Where two parallel bars of a therapy arm close on each other at the end of its reach, something soft has to meet the moving bar. It sits on a printed face 32 mm long and 9.35 mm high, whose two ends are rounded to 1 mm, so that 30 mm of the length is flat. The moving bar has a straight edge 6.35 mm high, level with the upper part of that face, and must come to rest 4 mm from it. The contact force reaches about 165 N when a patient pushes into the stop, and the bar slides a little lengthwise as it arrives. The room is dry and indoors. One per machine, 20 a year.

A soft stop with a flat seat and a flat striker can be a plain block of rubber. EPDM sheet of 4 mm gives the required distance directly, and the block is cut from it without a mould.

It measures 30 by 9.35 mm with 1 mm corner radii. That covers the full height of the seat and all of its flat length; only the rounded ends stay bare, so the pad is set midway between them. The bar touches only 6.35 mm of the height, so the pressure is 165 / (30 × 6.35) = 0.9 MPa. The rubber will squash slightly under a hard push, so the bar stops a little late.

Glue holds it. The load presses it onto its seat, but the sliding bar also drags it along: at a friction of 0.8 with 0.8 × 165 = 132 N, or 132 / (30 × 9.35) = 0.5 MPa of shear in the glue. EPDM bonds poorly with ordinary glues, so it takes a cyanoacrylate made for this rubber, on a roughened and degreased face.

CAD program (CadQuery, mm):

```python
"""Stop pad."""

import cadquery as cq

BAR_T = 6.35
STOP_L = 32
STOP_PAD_T = 4
STOP_TONGUE = 3

STOP_PAD = (STOP_L - 2, BAR_T + STOP_TONGUE)

result = (
    cq.Workplane("XY")
    .rect(STOP_PAD[0], STOP_PAD[1])
    .extrude(STOP_PAD_T)
    .edges("|Z")
    .fillet(1)
)
```
